Design the cross rail that carries the six insulating posts at the hinge end of a three-pole 12 kV disconnector. It joins two upright steel frame members whose faces are 810 mm apart, with its top level with theirs, 70 mm above the mounting face.

From the rail's middle, the poles stand at 0 and 285 mm either way. Each has two posts 110 mm apart along the rail, on 70 mm shims. M16 bolts come up from below through a backing plate 65 mm wide and 10 mm thick. Their heads end 28.5 mm under the rail's top.

Midway between two poles the frame is earthed by an M12 bolt. Midway between the other two sits a 44 x 70 mm rating plate, its four 3 mm rivets at 32 x 58 mm, the 58 along the rail.

Crank hubs turn 52 mm from the post line. In a fault the middle pole is pushed along the rail with 3 kN, 220 mm above its top. Indoor use; 300 a year.

A fault tilts the middle pole's two posts, so the rail has to resist bending between its welded ends. I cut it by laser from 5 mm S235 and fold it into a channel, open downward, 90 mm wide and 40 mm deep.

The tilt is 3000 N x 220 mm = 660 N m. Even with the ends free to turn, that gives 660 / 0.81 = 815 N at each end, and 815 N x 350 mm = 285 N m at the post holes. The section there has about 3800 mm³, so the stress is about 75 MPa.

The folds have a 5 mm inside radius, equal to the sheet. They leave 70 mm of flat on top for the shims and 70 mm inside for the 65 mm backing plate. The legs reach below the bolt heads, and the near one stays 7 mm from the crank hubs.

Post holes are 17.5 mm, the earthing hole 13.5 mm and the rivet holes 3.1 mm. The rail is painted after welding, with the earthing point left bare.

CAD program (OpenSCAD, mm):

```openscad
// Hinge rail.

$fn = 96;

frame_inside = 810;
rail_width = 90;
rail_height = 40;
rail_wall = 5;
rail_edge = 0.3;
bend_radius = 5;
pole_pitch = 285;
earth_y = -pole_pitch / 2;
label_y = pole_pitch / 2;
label_rivets = [32, 58];
rivet_hole = 3.1;
post_pair = 110;
clear_m12 = 13.5;
clear_m16 = 17.5;
eps = 0.01;

module rail_outside() {
    bend = bend_radius + rail_wall;
    hull() {
        for (side = [-1, 1])
            translate([side * (rail_width / 2 - bend), -bend])
                circle(r = bend);
        translate([-rail_width / 2, -rail_height + rail_edge])
            square([rail_width, 1]);
        translate([-rail_width / 2 + rail_edge, -rail_height])
            square([rail_width - 2 * rail_edge, 1]);
    }
}

module rail_inside() {
    half = rail_width / 2 - rail_wall;
    hull() {
        for (side = [-1, 1])
            translate([side * (half - bend_radius), -rail_wall - bend_radius])
                circle(r = bend_radius);
        translate([-half, -rail_height - eps])
            square([2 * half, 1]);
    }
    // the cut edges are broken
    polygon([
        [-half - rail_edge - eps, -rail_height - eps],
        [half + rail_edge + eps, -rail_height - eps],
        [half, -rail_height + rail_edge],
        [-half, -rail_height + rail_edge]
    ]);
}

module hole(d) {
    translate([0, 0, -rail_wall - 1])
        cylinder(d = d, h = rail_wall + 2);
}

module jaw_rail() {
    difference() {
        rotate([90, 0, 0])
            linear_extrude(height = frame_inside, center = true)
                difference() {
                    rail_outside();
                    rail_inside();
                }
        for (pole = [-1, 0, 1], post = [-0.5, 0.5])
            translate([0, pole * pole_pitch + post * post_pair, 0])
                hole(clear_m16);
    }
}

difference() {
    jaw_rail();
    // M12 earthing point, on a bare pad
    translate([0, earth_y, 0])
        hole(clear_m12);
    for (x = [-0.5, 0.5], y = [-0.5, 0.5])
        translate([x * label_rivets[0], label_y + y * label_rivets[1], 0])
            hole(rivet_hole);
}
```
